The landing frame of a 116 kg multirotor has a bent hoop at each end. This part joins the hoop's two legs and anchors two diagonals that keep the feet from spreading.

All positions are from its middle, in the hoop's plane:
- Legs: 25 mm tube, axes 430 mm to each side, leaning inward 8.5° toward the top.
- Diagonals: 22 mm tube, arriving from below 55 mm to each side, at 42° to this part.
- In a hard landing each diagonal pulls along its own line with about 310 N.
- At the rear, a light shelf is welded to the inner face, 90 mm to each side.
- Everything is welded aluminium, used outdoors.
- 100 a year.

The diagonals pull near the middle of a long span, so bending settles the section. Of each 310 N, 207 N acts downward, 375 mm from the leg's axis, which makes 78 N m. A 25 × 2 mm tube then carries 101 MPa with its ends counted as hinged. The welded ends bring that down. It is under the 115 MPa or so that 6061-T6 keeps beside a weld, and ageing the finished frame raises that.

The tube is also the legs' diameter. It is sawn from stock, and each end is notched to sit round its leg with 0.1 mm to spare, so the weld has no wide gap to fill.

The welds close both ends. A 3 mm vent on the underside, 50 mm from one leg's axis, lets hot gas out during welding.

The part in build123d (millimetres):

```python
"""Lower rung."""

import math
from dataclasses import dataclass
from build123d import *

def sin(a):
    return math.sin(math.radians(a))


def cos(a):
    return math.cos(math.radians(a))


def tan(a):
    return math.tan(math.radians(a))


X, Y, Z = Vector(1, 0, 0), Vector(0, 1, 0), Vector(0, 0, 1)
BOTH = (-1, 1)
CLEAR = {3: 3.4, 4: 4.5, 5: 5.5, 6: 6.6}  # clearance holes, ISO 273 medium
ENGINE_R, ARM_Z, ROLL = 900, 812, 10
TUBE_D, STAY_D = 25, 22
WALL = 2
POST_WALL = 3
WELD_GAP = 0.1
VENT_D = 3
VENT_AT = 50
BUSH_D = 10
SKID_X = 488
SKID_Z = 19
TOP_Z, LEAN, SPLAY, HOOP_BEND = 590, 11, 8.5, 90
UPPER_RUNG_Z, LOWER_RUNG_Z, LOW_BAR_Z = 486, 400, 231
DIAGONAL_X = 55
SKID_RELIEF = 30
CROSS_Y = 205
POST_R, POST_D, POST_FOOT = 330, 28, 603.5
ARM_D, ROOT_R, FLANGE_R = 45, 305, 620
STRUT_R, STRUT_ANGLE = 586, 30
TIE_R, TIE_D = 578, 20
RING_R, RING_W = 350, 20  # square bars inside the shell's rim
RING_SCREWS, RIVET_NUT_D = 200, 6
CLAMP_SCREWS = (38, 21, -19)
MAST_R = 435
MAST_BORE = 10.2
SOCKET_STOP = 4
SOCKET_PEG = 18
ARM_END = 66
ARM_L = ENGINE_R + ARM_END - FLANGE_R - SOCKET_STOP
BRACKET_X = 58
RING_FLAT = RING_R * cos(30)
DECK_FLAT = RING_FLAT + RING_W / 2
UPPER_DECK_Z = ARM_Z + RING_W / 2
DECK_SCREWS = 150
RACK_W, RACK_WALL, RAIL_X, RAIL_HALF = 20, 2, 298, 335
RACK_Z = UPPER_RUNG_Z + TUBE_D / 2
BOMB_X = 235
BOMB_Y = 185
BRACE_X = RAIL_X - BOMB_X
CRUSH_D = {5: 8, 6: 10}
RACK_PLUG_Y = -265
RELEASE_BOLTS = 40
RELEASE_BOLT_Y = 3.5
TOP_Y = POST_R * cos(30)
FOOT_Y = TOP_Y + (TOP_Z - SKID_Z) * tan(LEAN)
HOOP_H = (TOP_Z - SKID_Z) / cos(LEAN)
HOOP_FLAT = SKID_X - HOOP_H * tan(SPLAY) - HOOP_BEND * tan((90 - SPLAY) / 2)
FRONT_HOOP = Plane((0, -FOOT_Y, SKID_Z), x_dir=X, z_dir=(0, -cos(LEAN), sin(LEAN)))


def on_hoop(x, z):
    """The point of the front hoop's plane at that x and height."""
    return Vector(x, -FOOT_Y + (z - SKID_Z) * tan(LEAN), z)


def on_leg(side, z):
    return on_hoop(side * (SKID_X - (z - SKID_Z) / cos(LEAN) * tan(SPLAY)), z)


def leg_way(side):
    return (on_leg(side, TOP_Z) - on_leg(side, SKID_Z)).normalized()


def facing(at, way):
    """A place whose z axis points that way."""
    return Plane(Vector(at), z_dir=Vector(way)).location


def boss(at, way, d, length, mode=Mode.ADD):
    with Locations(facing(at, way)):
        Cylinder(d / 2, length, align=(Align.CENTER, Align.CENTER, Align.MIN), mode=mode)


def hole(at, way, d, depth):
    boss(at, way, d, depth, Mode.SUBTRACT)


@dataclass
class Notch:
    """Where a tube's end sits on another tube: a point of that tube's axis, its way and its diameter."""
    at: Vector
    way: Vector
    d: float
    gap: float = WELD_GAP


class Member:
    """A straight frame tube from node a to node b. In its own frame it runs along +X from the origin."""

    def __init__(self, a, b, d, wall, start=None, end=None, up=Z, box=False, holes=()):
        a, b = Vector(a), Vector(b)
        plane = Plane(a, x_dir=(b - a).normalized(), z_dir=Vector(up))
        self.d, self.wall, self.box, self.length, self.place = d, wall, box, (b - a).length, plane.location
        way_of = lambda v: plane.to_local_coords(a + Vector(v)).normalized()
        self.holes = [(plane.to_local_coords(Vector(at)), way_of(way), size, depth) for at, way, size, depth in holes]
        self.notches, self.cuts, self.vents = [], [], []
        if start and end:
            under = Vector(0, way_of(-Z).Y, way_of(-Z).Z).normalized()
            self.vents.append((X * VENT_AT + under * (d / 2), -under, VENT_D, wall + 1))
        for notch, inward, x in ((start, X, 0), (end, -X, self.length)):
            if not notch:
                self.cuts.append((Vector(x, 0, 0), inward))
                continue
            way = way_of(notch.way)
            normal = (inward - way * inward.dot(way)).normalized()
            at = plane.to_local_coords(notch.at) + normal * notch.gap
            ear = d / 2 + 0.5 if box else (d - wall) / 2  # the saw leaves a land on both ears
            self.notches.append((at, way, notch.d))
            self.cuts.append((at + normal * math.sqrt((notch.d / 2) ** 2 - ear**2), normal))

    def part(self):
        with BuildPart() as tube:
            with BuildSketch(Plane.YZ.offset(-2 * self.d)):
                if self.box:
                    Rectangle(self.d, self.d)
                    Rectangle(self.d - 2 * self.wall, self.d - 2 * self.wall, mode=Mode.SUBTRACT)
                else:
                    Circle(self.d / 2)
                    Circle(self.d / 2 - self.wall, mode=Mode.SUBTRACT)
            extrude(amount=self.length + 4 * self.d)
            for at, normal in self.cuts:
                split(bisect_by=Plane(at, z_dir=normal))
            for at, way, d in self.notches:
                hole(at - way * 100, way, d, 200)
            for at, way, d, depth in self.holes + self.vents:
                hole(at, way, d, depth)
        return tube.part


def across(at, way, d, size):
    """A cross hole through both walls of a tube of that size."""
    return Vector(at) - Vector(way) * (size / 2), way, d, size + 1


def rung(z, holes=()):
    a, b = on_leg(-1, z), on_leg(1, z)
    return Member(a, b, TUBE_D, WALL, Notch(a, leg_way(-1), TUBE_D), Notch(b, leg_way(1), TUBE_D), FRONT_HOOP.y_dir, holes=holes)


def diagonal_ends(side):
    return on_leg(side, SKID_Z), on_hoop(side * DIAGONAL_X, LOWER_RUNG_Z)


def on_diagonal(side):
    a, b = diagonal_ends(side)
    return Notch(a + (b - a) * ((LOW_BAR_Z - a.Z) / (b.Z - a.Z)), b - a, STAY_D)


def on_corner(end):
    """The right side rail meets each hoop just into its bend."""
    turn = math.degrees(math.asin((POST_R - HOOP_FLAT) / HOOP_BEND))
    at = FRONT_HOOP.from_local_coords((POST_R, HOOP_H - HOOP_BEND * (1 - cos(turn)), 0))
    way = X * cos(turn) - FRONT_HOOP.y_dir * sin(turn)
    return Notch(Vector(at.X, -end * at.Y, at.Z), Vector(way.X, -end * way.Y, way.Z), TUBE_D, 0.5)


def chord(r, d, wall, box=False, holes=()):
    """A tube between the two front arms, at radius r."""
    ways = [Vector(s * sin(30), -cos(30), 0) for s in BOTH]
    a, b = (w * r + Z * ARM_Z for w in ways)
    return Member(a, b, d, wall, Notch(a, ways[0], ARM_D), Notch(b, ways[1], ARM_D), box=box, holes=holes)


def post(turn):
    top, way = Vector(POST_R, 0, ARM_Z), Vector(cos(turn), sin(turn), 0)
    return Member((POST_R, 0, POST_FOOT), top, POST_D, POST_WALL, end=Notch(top, X, ARM_D), up=X,
                  holes=[across((POST_R, 0, TOP_Z + z), way, CLEAR[5], POST_D) for z in CLAMP_SCREWS[:2]])


def root(holes=()):
    return Member((ROOT_R, 0, ARM_Z), (FLANGE_R - 2, 0, ARM_Z), ARM_D, WALL, holes=holes)


def arm(hand):
    """The one hole for the socket's screw rolls the engine toward its hand, so an arm fits only the stations of that hand."""
    peg = Vector(0, -hand * cos(ROLL), -sin(ROLL))
    return Member((ARM_END - ARM_L, 0, 0), (ARM_END, 0, 0), ARM_D, WALL, holes=[
        *(((s * BRACKET_X, 0, ARM_D / 2), -Z, 5 + PEG_PLAY, 5) for s in BOTH), (X * (FLANGE_R + SOCKET_PEG - ENGINE_R) + peg * (ARM_D / 2), -peg, 4 + PEG_PLAY, 5)])


def rack_bar(a, b, holes):
    z = RACK_Z + RACK_W / 2
    return Member((*a, z), (*b, z), RACK_W, RACK_WALL, box=True, holes=holes)


def sleeved(screw, places):
    """Screw holes through a rack bar, the upper wall opened for a crush sleeve."""
    return [((x, y, RACK_Z + RACK_W), -Z, d, depth) for x, y in places for d, depth in ((CLEAR[screw], RACK_W + 1), (CRUSH_D[screw] + 0.2, RACK_WALL + 1))]


RUNG_Y = -on_hoop(0, UPPER_RUNG_Z).Y
STRUT_FOOT = Vector(POST_R, 0, ARM_Z - (STRUT_R - POST_R) * tan(STRUT_ANGLE))
RAIL_HOLES = sleeved(5, [(RAIL_X, s * RUNG_Y) for s in BOTH]) + sleeved(6, [(RAIL_X, s * BOMB_Y) for s in BOTH])
BEAM_END, SPINE_END = RAIL_X - RACK_W / 2 - 0.5, BOMB_Y - RACK_W / 2
PEG_PLAY = 0.2
MEMBERS = {
    "Upper rung": rung(UPPER_RUNG_Z, [across(on_hoop(s * RAIL_X, UPPER_RUNG_Z), -Z, BUSH_D + 2 * WELD_GAP, TUBE_D) for s in BOTH]),
    "Lower rung": rung(LOWER_RUNG_Z),
    "Diagonal": Member(*diagonal_ends(1), STAY_D, WALL, Notch(diagonal_ends(1)[0], leg_way(1), TUBE_D), Notch(diagonal_ends(1)[1], X, TUBE_D), FRONT_HOOP.z_dir,
                       holes=[across(diagonal_ends(1)[0], FRONT_HOOP.z_dir, SKID_RELIEF, TUBE_D)]),
    "Low bar": Member(on_diagonal(-1).at, on_diagonal(1).at, STAY_D, WALL, on_diagonal(-1), on_diagonal(1), FRONT_HOOP.y_dir),
    "Side rail": Member((POST_R, -TOP_Y, TOP_Z), (POST_R, TOP_Y, TOP_Z), TUBE_D, WALL, on_corner(-1), on_corner(1)),
    "Cross tube": Member((-POST_R, -CROSS_Y, TOP_Z), (POST_R, -CROSS_Y, TOP_Z), STAY_D, WALL, *(Notch(Vector(s * POST_R, -CROSS_Y, TOP_Z), Y, TUBE_D) for s in BOTH)),
    "Root tube": root(),
    "Side root tube": root([((MAST_R, 0, ARM_Z + ARM_D / 2), -Z, MAST_BORE, 6)]),
    "Side post": post(0),
    "Left-hand post": post(30),
    "Right-hand post": post(-30),
    "Strut": Member(STRUT_FOOT, (STRUT_R, 0, ARM_Z), TUBE_D, WALL, Notch(STRUT_FOOT, Z, POST_D), Notch(Vector(STRUT_R, 0, ARM_Z), X, ARM_D), Y),
    "Tie": chord(TIE_R, TIE_D, WALL),
    "Ring bar": chord(RING_R, RING_W, WALL, True, [*(((s * RING_SCREWS / 2, -DECK_FLAT, ARM_Z), Y, RIVET_NUT_D, WALL + 1) for s in BOTH),
                                                   *(((s * DECK_SCREWS / 2, -RING_FLAT, UPPER_DECK_Z), -Z, RIVET_NUT_D, WALL + 1) for s in BOTH)]),
    "Arm tube": arm(1),
    "Mirrored arm tube": arm(-1),
    "Left rail": rack_bar((RAIL_X, -RAIL_HALF), (RAIL_X, RAIL_HALF), RAIL_HOLES),
    "Right rail": rack_bar((RAIL_X, -RAIL_HALF), (RAIL_X, RAIL_HALF), [*RAIL_HOLES, ((RAIL_X + RACK_W / 2, RACK_PLUG_Y, RACK_Z + RACK_W / 2), -X, 12, 6)]),
    "Rack beam": rack_bar((-BEAM_END, -BOMB_Y), (BEAM_END, -BOMB_Y), [*sleeved(5, [(s * BOMB_X + t * RELEASE_BOLTS / 2, RELEASE_BOLT_Y - BOMB_Y) for s in BOTH for t in BOTH]),
                                                                     *sleeved(6, [(s * (BOMB_X - BRACE_X), -BOMB_Y) for s in BOTH])]),
    "Rack spine": rack_bar((0, -SPINE_END), (0, SPINE_END), sleeved(5, [(-RELEASE_BOLT_Y, t * RELEASE_BOLTS / 2) for t in BOTH]) + sleeved(6, [(0, s * BRACE_X) for s in BOTH])),
}


def up(x, y, z):
    return Pos(x, y, z)


result = MEMBERS['Lower rung'].part()
```
